A rubber bellows seals a moving motor cup where it passes through a mower's floor. It has to be clamped on the bench, as pincers can't reach it inside; this part carries its lower end into the machine. Datum: the hole's axis; z 0 is the floor's upper face.

- Floor: 4 mm thick, hole 82.3 mm. At its upper edge is a recess 85.1 mm across and 2.7 mm deep for an 82 x 2 mm O-ring.
- Four blind holes for 3.5 mm thread-forming screws, 7.6 mm deep, on a 112 mm circle at 45° to the axes. The screws are 9.5 mm long.
- Bellows: cuff with a bore of 81.7 mm and a 1 mm wall, held by a clamp 7 mm wide.
- The cup inside is 66 mm across, and shifts up to 3 mm sideways.
- Hose jets from below. 60,000 a year.

One cylinder does both sealing jobs. At 82 mm outside it stretches the cuff slightly above the floor, and below it presses the O-ring into the recess: 1.55 mm are left for the 2 mm cord, a squeeze of 22%.

The wall is 3 mm thick, so the bore is 76 mm and the cup keeps 2 mm even when shifted. The clamp squeezes this ring for years; PA6-GF30 resists that creep better than an unfilled plastic.

A flange 2.5 mm thick stops the ring on the floor. With it, the screws still bite 7 mm deep and don't reach the bottom of their holes. Four lugs, 12 mm wide, lead out to the screws. Above the flange there are 7.5 mm of cylinder, just enough for the clamp.

The lower edge is tapered, so that it enters the O-ring without cutting it. The mould parts under the flange.

The model, in CadQuery:

```python
"""Bellows collar. It takes the lower cuff on the bench, and plugs into the floor on an O-ring.
The floor's upper face, z 0 in the brief, lies at z 104 here."""

import math
import cadquery as cq

WALL = 3  # the ring
THIN = 2.5  # its flange
HEAVY = 4  # the mower's floor
SMALL_CLEAR = 4.1
FLOOR_Z = 100
COLLAR_R = 38
COLLAR_FLANGE = FLOOR_Z + HEAVY + THIN
COLLAR_TOP = 114
COLLAR_SCREW_R = 56


def tan(degrees):
    return math.tan(math.radians(degrees))


def peg(d, z0, z1, draft=0.6, x=0):
    """A round boss or hole of diameter d at z0 that narrows toward z1."""
    ends = sorted([(z0, d / 2), (z1, d / 2 - tan(draft) * abs(z1 - z0))])
    (low, r_low), (high, r_high) = ends
    return cq.Workplane(obj=cq.Solid.makeCone(r_low, r_high, high - low, cq.Vector(x, 0, low)))


r, floor = COLLAR_R + WALL, FLOOR_Z + HEAVY

collar = (
    cq.Workplane("XZ")
    .polyline([
        (0, FLOOR_Z),
        (r - 0.4, FLOOR_Z),
        (r - 0.04, FLOOR_Z + 0.7),
        (r, floor),
        (r + 5.5, floor),
        (r + 5.4, COLLAR_FLANGE),
        (r, COLLAR_FLANGE),
        (r - 0.07, COLLAR_TOP - 0.5),
        (r - 0.5, COLLAR_TOP),
        (0, COLLAR_TOP),
    ])
    .close()
    .revolve(360, (0, 0, 0), (0, 1, 0))
)

# A screw lug on +x, from inside the ring to 6 beyond its screw
x0, x1 = r - 6, COLLAR_SCREW_R + 6
lug = (
    cq.Workplane("XY", origin=((x0 + x1) / 2, 0, floor))
    .placeSketch(cq.Sketch().rect(x1 - x0, 12).vertices().fillet(5))
    .extrude(THIN, taper=2)
    .cut(peg(SMALL_CLEAR + 0.3, floor - 0.5, COLLAR_FLANGE + 0.5, -1, x=COLLAR_SCREW_R))
)
for k in range(4):
    collar = collar.union(lug.rotate((0, 0, 0), (0, 0, 1), 45 + 90 * k))

collar = collar.cut(peg(2 * COLLAR_R, COLLAR_TOP, FLOOR_Z - 1, -1))

result = collar
```
